- Roof of a small battlebot, lifted off for service together with its five wall panels. The lecturer wants to look through it.
- Datum (mm): x rearward from the wheel axis, y from the centreline, heights from the plate's underside.
- Panels below, 3 to 3.4 thick, with tabs that stand up 3: 234 long at x 116; 154 long at (−14, ±171); 80 long at (−150.7, ±129.7), at 45°.
- Wheels: 102 diameter, 25 wide, at y ±133, axis 30 below.
- Two arms rise through this level at y ±44 to ±71.5 and reach back to x −109. Between them a horn of 79 radius turns about x −224, 23 above.
- Loads: the whole robot, 30 N, may hang from it; panels pass on inward knocks of 100 N.
- Largest piece the workshop can cut: 600 x 400.
- Ten a year.

A flat, transparent piece with slots suits 3 mm clear acrylic, cut by laser. The outline is 316 x 350 mm, rounded R60 at the rear and cut at 45° in front, so it follows all five panels.

The panels are cemented in, so their slots are closed on all sides: 3.4 mm wide for the thickest sheet and 0.2 mm longer than the tabs. Each tab bears on the slot's inner wall, which backs it against knocks. The rim outside the slots is only about 2 mm wide and relies on the cemented tab behind it.

The wheels rise through openings of 144 x 39 mm, with 7 mm free on each side.

One opening from the front edge, 144 mm wide and back to x −107.5, clears both arms and everything that turns between them. The arms pass its rear edge with under 2 mm to spare.

Eight small holes and two short slots near the middle have no job here.

The part in CadQuery (millimetres):

```python
"""Top plate."""

import math
import cadquery as cq

SHEET = 3  # every plate, panel and layer
PLAY = 0.2  # of a tab along its slot
SLOT_W = 3.4  # takes the sheet at its thickest
SHOULDER = 3  # beside a panel's tab
M3_CLEAR = 3.4
REAR_X, FRONT_X, HALF_WIDTH = 120, -196, 175
CORNER_CUT = 85  # at 45 degrees
REAR_RADIUS, FRONT_RADIUS = 60, 40
NOTCH_X, NOTCH_HALF = -107.5, 72  # the top plate's opening clears the arms at their thickest
OPENING_L, OPENING_W = 144, 39  # for the wheels
PANEL_INSET = 4  # from the plate's edge to the middle of a panel
REAR_PANEL, SIDE_PANEL, CORNER_PANEL = 240, 160, 86
SIDE_PANEL_X = -14
WHEEL_Y = 133
BOLT_X = 26
BOLT_YS = (80, 87)
TUNNEL_W = 42
TUNNEL_TAB_X, TUNNEL_TAB_L = 28, 20
WALL_Y = (TUNNEL_W - SHEET) / 2
SIDES = (1, -1)
CORNER_INSET = PANEL_INSET * math.cos(math.radians(45))
CORNER_X, CORNER_Y = FRONT_X + CORNER_CUT / 2 + CORNER_INSET, HALF_WIDTH - CORNER_CUT / 2 - CORNER_INSET
PANELS = {  # length: x, y and heading of each copy, with the outside on its left
    REAR_PANEL: [(REAR_X - PANEL_INSET, 0, -90)],
    SIDE_PANEL: [(SIDE_PANEL_X, side * (HALF_WIDTH - PANEL_INSET), 90 - side * 90) for side in SIDES],
    CORNER_PANEL: [(CORNER_X, side * CORNER_Y, 90 - side * 45) for side in SIDES],
}
BOLTS = [(end * BOLT_X, side * y) for side in SIDES for end in SIDES for y in BOLT_YS]


def plate_sketch(slot_width):
    """Outline, wheel openings, slots and small holes. The robot's floor shares this sketch, and only the floor uses the round holes and the two short slots."""
    half = [(REAR_X, HALF_WIDTH), (FRONT_X + CORNER_CUT, HALF_WIDTH), (FRONT_X, HALF_WIDTH - CORNER_CUT)]
    outline = half + [(x, -y) for x, y in reversed(half)]
    sketch = (
        cq.Sketch()
        .polygon(outline + outline[:1])
        .vertices("not >X")
        .fillet(FRONT_RADIUS)
        .reset()
        .vertices(">X")
        .fillet(REAR_RADIUS)
        .reset()
        .push([(0, WHEEL_Y), (0, -WHEEL_Y)])
        .slot(OPENING_L - OPENING_W, OPENING_W, mode="s")
        .reset()
    )
    for length, places in PANELS.items():
        shift = cq.Location((0, (slot_width - SHEET) / 2, 0))
        slots = [cq.Location((x, y, 0), (0, 0, 1), heading) * shift for x, y, heading in places]
        # the tab bears on the inner wall, which takes the knocks
        sketch = sketch.push(slots).rect(length - 2 * SHOULDER + PLAY, slot_width, mode="s").reset()
    return (
        sketch.push([(TUNNEL_TAB_X, WALL_Y), (TUNNEL_TAB_X, -WALL_Y)])
        .rect(TUNNEL_TAB_L + PLAY, SLOT_W, mode="s")
        .reset()
        .push(BOLTS)
        .circle(M3_CLEAR / 2, mode="s")
        .reset()
    )


notch = (
    cq.Workplane("XY", origin=(FRONT_X, 0, 0))
    .box(2 * (NOTCH_X - FRONT_X), 2 * NOTCH_HALF, SHEET, centered=(True, True, False))
    .edges("|Z")
    .fillet(SHEET / 2)
)
plate = cq.Workplane("XY").placeSketch(plate_sketch(SLOT_W)).extrude(SHEET).cut(notch)

result = plate
```
